- The removable front half of a split clamp that holds a router's upright spindle. Users slacken it to slide the spindle up or down for a different cutter.
- Spindle: 65 mm across, h7. Its skin is a thin sleeve over water channels and should bear no more than 3 N/mm².
- Rear half: 98 mm wide and 56 mm high, its flat faces 1 mm behind the spindle's axis. It has four M8 threads, 16 mm deep, 80 mm apart across and 36 mm in height, centred on the axis.
- Cutting puts up to 100 N on a tip 135 mm below the clamp's middle. The vertical drive can push with 450 N at full feed and 680 N at low speed, and the spindle must not slip.
- Screws are worked from the front, where nothing limits the room.
- Dust, chips, some splashed water. 800 needed each year.

The grip has to stay between slipping and crushing. Four M8 screws at 4 N m pull with 4/(0.2 x 0.008) = 2,500 N each, 10 kN together. Over 65 x 56 mm that presses 2.7 N/mm² on the sleeve, under its limit. At a friction of 0.15 both halves hold 2 x 10,000 x 0.15 = 3,000 N, well above the drive's 680.

The cap ends 1 mm in front of the axis. That leaves a 2 mm gap, so the screws close on the spindle and not on the other half.

I mill it from 6061 over the full 56 mm height. Two 45 degree facets follow the bore and leave 5.5 mm of wall at the nose and 5 mm at the facets. There the pull is about 2.7 x 32.5/5 = 18 N/mm². The two screws on each side pull with 5,000 N, 5 mm outside the middle of that wall, and under an even pressure this adds 5,000 x 5/(56 x 5²/6) = 107 N/mm² of bending. Together that is about 125 N/mm², half of the 240 at which 6061-T6 yields.

The ears are 20 mm thick, with 9 mm holes 3 mm outside the bore. The screw heads rest on their flat fronts, open to a straight key.

CAD program (build123d, mm):

```python
"""Clamp cap."""

from build123d import *

FRONT = (0, -1, 0)
HEAD_X = 113
SLIDE_H = 56
SLIDE_Z = 251
CLAMP_W, CLAMP_GAP, CLAMP_EAR, CLAMP_NOSE, CLAMP_FACET = 98, 2, 21, 38, 30
CAP_SCREW_PITCH = (80, 36)  # tightened crosswise to 4 N m and no more: 3 N/mm2 on the sleeve, which holds 3 kN
SPINDLE_Y = 375
SPINDLE_D = 65
CLEAR = {2: 2.4, 3: 3.4, 4: 4.5, 5: 5.5, 6: 6.6, 8: 9}
SIDES = (-1, 1)
UNDER = (Align.CENTER, Align.CENTER, Align.MAX)


def facing(way, points):
    """Places on a face that looks that way."""
    return [Plane(p, z_dir=way).location for p in points]


def grid(a, b):
    return [(i * a / 2, j * b / 2) for i in SIDES for j in SIDES]


def on(piece_at, places):
    """Places in the coordinates of the piece that stands at piece_at."""
    return [piece_at.inverse() * p for p in places]


CLAMP_AT = Pos(HEAD_X, SPINDLE_Y, SLIDE_Z)
CAP_SCREWS = [CLAMP_AT * p for p in facing(FRONT, [(x, -CLAMP_EAR, z) for x, z in grid(*CAP_SCREW_PITCH)])]


def bore(d, depth, places):
    with Locations(*places):
        Cylinder(d / 2, depth, align=UNDER, mode=Mode.SUBTRACT)


half = [(CLAMP_FACET / 2, -CLAMP_NOSE), (CLAMP_FACET / 2 + CLAMP_NOSE - CLAMP_EAR, -CLAMP_EAR), (CLAMP_W / 2, -CLAMP_EAR), (CLAMP_W / 2, -CLAMP_GAP / 2)]
with BuildPart() as cap:
    with BuildSketch():
        Polygon(*half, *[(-x, y) for x, y in reversed(half)], align=None)
        Circle(SPINDLE_D / 2, mode=Mode.SUBTRACT)
    extrude(amount=SLIDE_H / 2, both=True)
    bore(CLEAR[8], CLAMP_EAR, on(CLAMP_AT, CAP_SCREWS))

result = cap.part
```
